- Job: joins the left and right halves of a machine's upper frame at the top, and holds one long edge of a light deck.
- Its ends meet the facing sides of two 30 mm square top rails, 800 mm apart; all tops are level.
- The deck's edge is a 2 mm flange turned down along the bridge. Two M6 screws hold it, 250 mm either side of the middle and 15 mm below the top.
- The deck weighs about 1.5 kg with its antennas. People lean on the bridge: allow 300 N at mid-length.
- Outdoors, in rain and mud.
- 100 a year.

A person's weight loads this piece more than the deck does. 300 N in the middle of 800 mm gives 60 N m. A 30 × 30 × 1.5 tube, with a section modulus of about 1,460 mm³, then sees 41 MPa. S235 is ample, and the section matches the rails, so tops and undersides lie level.

The tube is sawn square to 800 mm and welded between the rails. Two 6.6 mm holes pass through both side walls, 150 mm from each end, at mid-height. There they follow the deck's flange and spare the top and bottom walls, which carry the bending. They also let the air out while the ends are welded shut, so no separate vent is drilled.

A 6 mm hole through the bottom wall, 20 mm from each end, drains the tube, which is welded in with these holes down. Without them, rain that creeps in past the screws would stand 10 mm deep below the screw holes and rust the bare inside. So near the ends, the bending stress is at most half of the 41 MPa.

CAD program (build123d, mm):

```python
"""Deck bridge."""

from collections import namedtuple
from build123d import *

Tube = namedtuple("Tube", "w h wall")
Drilling = namedtuple("Drilling", "at along d depth tap tap_depth ream", defaults=(0, 0, 0))
CLEAR = {3: 3.4, 4: 4.5, 5: 5.5, 6: 6.6, 8: 9, 10: 11, 12: 13, 16: 17}  # clearance holes
TUBE_INSIDE_R = 1.5
FRAME_TUBE = Tube(30, 30, 1.5)
FRAME_HALF = 630
CAGE_W = 230
CAGE_IN = FRAME_HALF - CAGE_W
BRIDGE_L, BRIDGE_BOLT_Y = 2 * CAGE_IN, 250
DRAIN_D, DRAIN_IN = 6, 20  # lets the rain out through the bottom wall, this far from each end
ON_BASE = (Align.CENTER, Align.CENTER, Align.MIN)


def tube_section(tube):
    with BuildSketch(Plane.YZ) as section:
        RectangleRounded(tube.w, tube.h, tube.wall + TUBE_INSIDE_R)
        RectangleRounded(tube.w - 2 * tube.wall, tube.h - 2 * tube.wall, TUBE_INSIDE_R, mode=Mode.SUBTRACT)
    return section.sketch


def through(tube, x, way, d, offset=0, walls=2, **more):
    """A hole in a tube, drilled along "+y", "-y", "+z" or "-z" through one wall or both."""
    sign, size = (1 if way[0] == "+" else -1), (tube.w if way[1] == "y" else tube.h)
    at, along = ((x, -sign * size / 2, offset), (0, sign, 0)) if way[1] == "y" else ((x, offset, -sign * size / 2), (0, 0, sign))
    return Drilling(at, along, d, (size if walls == 2 else tube.wall) + 0.3 * d + 1, **more)


def drill(holes):
    """Cuts drilled, tapped and reamed holes into the piece that is being built."""
    for hole in holes:
        with Locations(Plane(hole.at, z_dir=hole.along)):
            Cylinder((hole.ream or hole.d) / 2, hole.depth, align=ON_BASE, mode=Mode.SUBTRACT)
            if hole.tap:
                Cylinder(hole.tap / 2, hole.tap_depth, align=ON_BASE, mode=Mode.SUBTRACT)
                with Locations((0, 0, hole.depth)):
                    Cone(hole.d / 2, 0, 0.3 * hole.d, align=ON_BASE, mode=Mode.SUBTRACT)


DECK_BRIDGE_HOLES = [through(FRAME_TUBE, BRIDGE_L / 2 + k * BRIDGE_BOLT_Y, "+y", CLEAR[6]) for k in (-1, 1)]
DECK_BRIDGE_HOLES += [through(FRAME_TUBE, x, "+z", DRAIN_D, walls=1) for x in (DRAIN_IN, BRIDGE_L - DRAIN_IN)]

with BuildPart() as tube:
    extrude(tube_section(FRAME_TUBE), BRIDGE_L)
    drill(DECK_BRIDGE_HOLES)

result = tube.part
```
